Lid of a racing quadcopter's cage, and the seat of its battery pack. Positions are from the craft's centre, with the nose to -y.

- It rests on six posts with M3 threads at x = ±14; y = -66, -19 and 48.5.
- An upright camera plate ends below it in two pegs, 1.8 x 2 mm, at (±8.5, -44.5). They rise 1.35 mm above the lid's underside and must not stand proud.
- On top: a hook pad 21 mm wide from y = -24 to 31, and on it a 70 g pack. The pack's centre of mass is 15 mm above the lid, at y = 5.
- A battery plug of 15.6 x 8.1 mm must pass through near y = -33, so that the lid comes off without soldering.
- Underneath, a video transmitter hangs on tape between y = 17 and 47.
- In a nose-first stop the pack pushes forward with 21 N.
- In plan, the blades sweep to 20.7 mm from the centreline.

Yearly need: 100.

The pack's forward push also tips it, and that bends the lid between the posts at y = -19 and 48.5. About the lid's mid-thickness the couple is 21 x 15.8 = 332 N mm, of which 332 x 43.5 / 67.5 = 214 N mm bends the plate under the pack's centre. A section 36 x 1.6 mm then sees 214 / 15.4 = 14 MPa, about half of what ABS printed flat should bear. So I print it flat and solid at 1.6 mm.

At 36 mm wide it stays 2.7 mm clear of the blades' sweep. The middle window, 18.5 x 12.8 mm, lets the battery plug through. There are two more windows of the same width, over the camera and over the transmitter. Between y = -26.5 and 34 there is no window, so the hook pad lies on unbroken plate.

The pegs are 2.7 mm across their corners, so they enter plain 3 mm holes. The post screws have 3.4 mm holes. A 0.3 mm chamfer cleans the outer edge on the bed side. The windows and holes have none, so any squashed first layer there is trimmed off with a knife.

CAD program (build123d, mm):

```python
"""Top plate."""

from build123d import *

SIDES = (-1, 1)
BODY_W, NOSE_Y, TAIL_Y, BODY_R = 36, -70, 53, 4
TOP_T = 1.6
BED_CHAMFER = 0.3
POST_X = 14
POST_YS = (-66, -19, 48.5)
POSTS = [(side * POST_X, y) for y in POST_YS for side in SIDES]
M3_CLEAR = 3.4
WINDOW_W, WINDOW_R = 18.5, 1.5
WINDOWS = [(-63.5, -49.7), (-39.3, -26.5), (34, 50)]  # over the camera, for the battery lead, over the transmitter
PLATE_Y = -44.5
PEG_X = 8.5
PEG_HOLE = 3


def body_outline():
    with BuildSketch() as outline:
        with Locations((0, (NOSE_Y + TAIL_Y) / 2)):
            RectangleRounded(BODY_W, TAIL_Y - NOSE_Y, BODY_R)
    return outline.sketch


with BuildPart() as plate:
    extrude(body_outline(), amount=TOP_T)
    chamfer(plate.edges().group_by(Axis.Z)[0], BED_CHAMFER)
    with BuildSketch():
        for front, rear in WINDOWS:
            with Locations((0, (front + rear) / 2)):
                RectangleRounded(WINDOW_W, rear - front, WINDOW_R)
        with Locations(*POSTS):
            Circle(M3_CLEAR / 2)
        with Locations(*[(side * PEG_X, PLATE_Y) for side in SIDES]):
            Circle(PEG_HOLE / 2)
    extrude(amount=TOP_T, mode=Mode.SUBTRACT)

result = plate.part
```
